Inside a gas-loaded balancing cylinder of 70 mm bore, this part takes oil pressure of 170 to 270 bar on its rod side and passes up to 70 kN to the rod; the other side is open to air. The rod is 40 mm across and ends in a shoulder and an M24 stud, 34 mm long and relieved to 19.6 mm for its first 6 mm. A 70 x 60 x 5 mm piston seal, a guide strip 10 x 1.5 mm and an O-ring 19 x 4 mm are to be used. There are 44 mm of length for it, and it must never unscrew. We need 300 a year.

One chucking on the lathe gives the outside, both grooves and the thread true to each other, so the piston is turned from C45. Its diameter is 69.6 mm: the guide strip touches the bore, not the steel.

The seal's groove lies nearer the oil. The strip sits behind it on the dry side, in a groove 1.3 mm deep. Oil could also creep along the rod's thread, so a recess 26 mm wide and 6 mm deep at the rod's shoulder holds the O-ring round the stud's relief, squeezed from 4 to 3.2 mm.

The M24 thread runs right through. Four 8 mm holes in the dry face take a pin spanner. An M8 thread in the bottom of the strip's groove lets a set screw lock the stud, and the strip then covers it.

The part in CadQuery (millimetres):

```python
"""Piston."""

import math
import cadquery as cq

LEAD_IN = 0.8
DRILL_POINT = 140
STUD = 24
BORE = 70
PISTON_L = 40
SPANNER_HOLES = (46, 4, 8)
SET_SCREW = (8, 16)

PISTON_GROOVE, GUIDE_GROOVE, PISTON_D = (BORE - 10, 22, 28), (BORE - 3, 6, 16), BORE - 0.4  # the grooves: bottom, from, to

piston = (
    cq.Workplane("XY")
    .circle(PISTON_D / 2)
    .extrude(PISTON_L)
    .faces("<Z or >Z")
    .edges()
    .chamfer(LEAD_IN)
)

for bottom, start, end in (GUIDE_GROOVE, PISTON_GROOVE):
    groove = cq.Workplane("XY", origin=(0, 0, start)).circle(BORE / 2 + 1).circle(bottom / 2).extrude(end - start)
    piston = piston.cut(groove)

# recess for the O-ring that seals the rod's thread
recess = (
    cq.Workplane("XZ")
    .polyline([
        (0, PISTON_L),
        (STUD / 2 + 2, PISTON_L),
        (STUD / 2 + 1, PISTON_L - 1),
        (STUD / 2 + 1, PISTON_L - 6),
        (0, PISTON_L - 6),
    ])
    .close()
    .revolve(360, (0, 0), (0, 1))
)
piston = piston.cut(recess)

# rod thread
piston = piston.cut(cq.Workplane("XY").circle(STUD / 2).extrude(PISTON_L))

# spanner holes
r = SPANNER_HOLES[2] / 2
point = r / math.tan(math.radians(DRILL_POINT / 2))
drill = (
    cq.Workplane("XZ")
    .polyline([(0, 0), (r, 0), (r, 12), (0, 12 + point)])
    .close()
    .revolve(360, (0, 0), (0, 1))
    .val()
)
spanner_holes = (
    cq.Workplane("XY")
    .polarArray(SPANNER_HOLES[0] / 2, 180 / SPANNER_HOLES[1], 360, SPANNER_HOLES[1])
    .eachpoint(lambda loc: drill.moved(loc), True)
)
piston = piston.cut(spanner_holes)

# set screw thread, under the guide strip
set_screw_thread = (
    cq.Workplane("YZ", origin=(GUIDE_GROOVE[0] / 2, 0, sum(GUIDE_GROOVE[1:]) / 2))
    .circle(SET_SCREW[0] / 2)
    .extrude(-26)
)
piston = piston.cut(set_screw_thread)

result = piston
```
